This is the backbone of a 5 g six-legged robot; we need 20 a year. Datum: underside, centreline, middle hips; y runs to the tail.
- Earth wire, 0.8 mm, along the centreline at z 0.4, turning up at y 23.5 between two 0.8 mm pins at x ±2.
- Legs, 0.5 mm wire, leave sideways at y −21, 0 and 21 and must bend freely. Their roots run 5.5 forward at x ±0.65, then up to z 2.4.
- Muscle stems, 0.64 mm, enter from below at x ±2, 7 behind each hip. Each is pulled sideways with 1.4 N, 1.6 below the underside.
- From above: 0.5 mm hanger wires at x ±2, y −17 and −2; lamp leads, 0.5 mm square, at x −2, y −12.27, −9.73, −7.27 and −4.73; a spigot 1.8 × 1.2 at y −28.5.

Stems and spigot are live; legs are earthed. A 50 g load lies on the back.

Live and earthed wires sit millimetres apart, so the body must insulate. I saw it from ABS strip, then mill and drill it; twenty a year don't pay for a mould.

The bar is 60 × 6 × 3 mm. Its thickness gives each stem nearly 3 mm of grip, with about 6 MPa in the plastic, and keeps the hooks' ends 0.6 mm below the back.

A groove 2 mm wide and 0.8 mm deep takes the earth wire with a root on each side, 1.8 mm in all. Slots 1.5 mm wide leave each thigh 0.5 mm on either side. Pockets 1.4 mm deep make room where the wires bend upward.

The spigot's hole is blind, 1.3 mm deep, which leaves 0.9 mm of plastic above the groove. Small countersinks guide the stems in from below, and the hanger and lamp wires from above.

CAD program (build123d, mm):

```python
"""Body."""

from build123d import *

BODY_L, BODY_W, BODY_T, NOSE_Y = 60, 6, 3, -30.5
GROOVE_W = 2  # bus and leg roots lie side by side in it
SLOT_W = 1.5  # cross slots in which the thighs bend
POCKET_L, POCKET_DEPTH, POCKET_R, POCKET_OFF = 3, 1.4, 0.8, 0.8  # room for the bends of the hooks
HOLE_X, LEAD_IN_D = 2, 1  # a row of small holes runs each side of the groove, countersunk where a wire goes in
GLUE_PLAY = 0.1
LEG_D = 0.5
LEG_PITCH = 21
LAP = 5.5
BUS_D = 0.8
PIN_Y = 23.5
LEVER = 7  # the anchor lies this far behind the hip
STEM_HOLE = 0.7
SOCKET_Y = -28.5
SPIGOT_D = 1.8
SPIGOT_L = 1.2
SPIGOT_ROOM = 0.1
WAND_D = 0.4
GRID = 2.54
HANGER_YS = [-17, -2]
LAMP_HOLE = 0.8
LED_Y = -11
SENSOR_Y = -6
ROOT_X = (BUS_D + LEG_D) / 2
HIPS = {"front": -LEG_PITCH, "middle": 0, "rear": LEG_PITCH}
SIDES = {"left": 1, "right": -1}
LEGS = {f"{row} {side}": (s, y) for side, s in SIDES.items() for row, y in HIPS.items()}
WIRE_HOLE, PIN_HOLE, SOCKET_HOLE, WAND_HOLE = (d + GLUE_PLAY for d in (LEG_D, BUS_D, SPIGOT_D, WAND_D))
LAMP_HOLES = [(-HOLE_X, y + k * GRID / 2) for y in (LED_Y, SENSOR_Y) for k in (-1, 1)]
HANGER_HOLES = [(s * HOLE_X, y) for y in HANGER_YS for s in SIDES.values()]
HOOK_HOLES = [(s * ROOT_X, y - LAP) for s, y in LEGS.values()]
ANCHOR_HOLES = [(s * HOLE_X, y + LEVER) for s, y in LEGS.values()]
PIN_HOLES = [(k * HOLE_X, PIN_Y) for k in (-1, 0, 1)]
POCKETS = [*((0, y - LAP + POCKET_OFF) for y in HIPS.values()), (0, PIN_Y)]

with BuildPart() as body:
    with BuildSketch(), Locations((0, NOSE_Y + BODY_L / 2)):
        Rectangle(BODY_W, BODY_L)
    extrude(amount=BODY_T)
    with BuildSketch():  # groove for the bus and slots for the thighs
        with Locations((0, NOSE_Y + BODY_L / 2)):
            Rectangle(GROOVE_W, BODY_L)
        with GridLocations(0, LEG_PITCH, 1, len(HIPS)):
            Rectangle(BODY_W, SLOT_W)
    extrude(amount=BUS_D, mode=Mode.SUBTRACT)
    with BuildSketch(), Locations(*POCKETS):
        RectangleRounded(GROOVE_W, POCKET_L, POCKET_R)
    extrude(amount=POCKET_DEPTH, mode=Mode.SUBTRACT)
    with Locations(Plane.XY.offset(BODY_T)):
        with Locations(*HOOK_HOLES):
            Hole(WIRE_HOLE / 2)
        with Locations(*HANGER_HOLES):
            CounterSinkHole(WIRE_HOLE / 2, LEAD_IN_D / 2, counter_sink_angle=90)
        with Locations(*LAMP_HOLES):
            CounterSinkHole(LAMP_HOLE / 2, LEAD_IN_D / 2, counter_sink_angle=90)
        with Locations(*PIN_HOLES):
            Hole(PIN_HOLE / 2)
        with Locations((0, SOCKET_Y)):
            Hole(SOCKET_HOLE / 2, SPIGOT_L + SPIGOT_ROOM)
    with Locations(*(Plane((x, y, 0), z_dir=(0, 0, -1)) for x, y in ANCHOR_HOLES)):
        CounterSinkHole(STEM_HOLE / 2, LEAD_IN_D / 2, counter_sink_angle=90)

result = body.part
```
